- On each side of a robot, an outer side plate, 3 mm thick, is screwed to the welded hull at two motor boxes. This part gives the plate its threads at one box.
- Datum: middle of the box, x toward the wheel, y up.
- It stands between the ends of two hull sheets and the plate's inner face, 8 mm apart. The sheets are 104 long (x = ±52); the upper one's top is at y = 63.5, the lower one's underside at y = -63.5.
- Plate screws, M6: x = -43, 0 and 43 at y = ±54, and one at (-43, 0).
- A drive chain turns round a sprocket at the middle and leaves toward +x. It reaches 2.4 mm into the 8 mm gap, stays within 33 mm of mid-height, and comes as far back as x = -28.
- Load: up to 750 N in the plate's plane, from a wheel's axle at mid-height, which slides out as far as x = 183.5.
- Wet and dirty; 160 a year.

The chain decides the shape. A closed frame would cross its path, so I make a C that opens toward the wheel. Its two arms and its back are 19 mm wide. The opening is 89 mm high where the chain needs 66, and the back ends at x = -33, 5 mm behind the chain.

It is laser-cut from 8 mm 5052-H32, which fills the gap and welds to both hull sheets. M6 then has 8 mm of thread. Seven screws share 750 N, about 107 N each, but the axle also twists the plate. If this box takes an upright load alone, it acts 190 mm from the screws' centre, and the 142 N m bring the two screws nearest the wheel to about 470 N each. On 6 x 8 mm of thread that is 10 MPa, and even 5052 softened by welding yields only at about 65 MPa, so the aluminium needs no inserts. The holes are tapped after welding, when the frame has stopped moving.

The inner corners at the back have 10 mm radii, because the arms bend there. The inner corners at the free ends get 2 mm.

The model, in FreeCAD:

```python
"""Bolt frame. Takes the side plate's screws; it is open toward the wheel, for the chain."""

import FreeCAD as App
import Part
from FreeCAD import Vector

HULL_H = 127
HULL_Z = HULL_H / 2
BOX_L = 104
FRAME_T, FRAME_BAR = 8, 19  # bolt frame on each motor box
PLATE_SCREW_PITCH, PLATE_SCREW_Z = 43, 54
PLATE_SCREWS = [(k * PLATE_SCREW_PITCH, up * PLATE_SCREW_Z) for up in (1, -1) for k in (-1, 0, 1)] + [(-PLATE_SCREW_PITCH, 0)]  # from a motor box's middle, toward its wheel


def upright_edges(shape, x, y):
    """The frame's upright edges at (x, y) and (x, -y)."""
    places = [Vector(x, side * y, FRAME_T / 2) for side in (1, -1)]
    return [e for e in shape.Edges if any(e.CenterOfMass.distanceToPoint(p) < 0.01 for p in places)]


frame = Part.makeBox(BOX_L, HULL_H, FRAME_T, Vector(-BOX_L / 2, -HULL_Z, 0))
opening = Part.makeBox(BOX_L, HULL_H - 2 * FRAME_BAR, FRAME_T + 2, Vector(FRAME_BAR - BOX_L / 2, FRAME_BAR - HULL_Z, -1))
frame = frame.cut(opening)
frame = frame.makeFillet(10, upright_edges(frame, FRAME_BAR - BOX_L / 2, HULL_Z - FRAME_BAR))
frame = frame.makeFillet(2, upright_edges(frame, BOX_L / 2, HULL_Z - FRAME_BAR))

screws = [Part.makeCylinder(6 / 2, FRAME_T + 2, Vector(x, y, -1)) for x, y in PLATE_SCREWS]  # M6
frame = frame.cut(screws)

result = frame
Part.show(result)
```
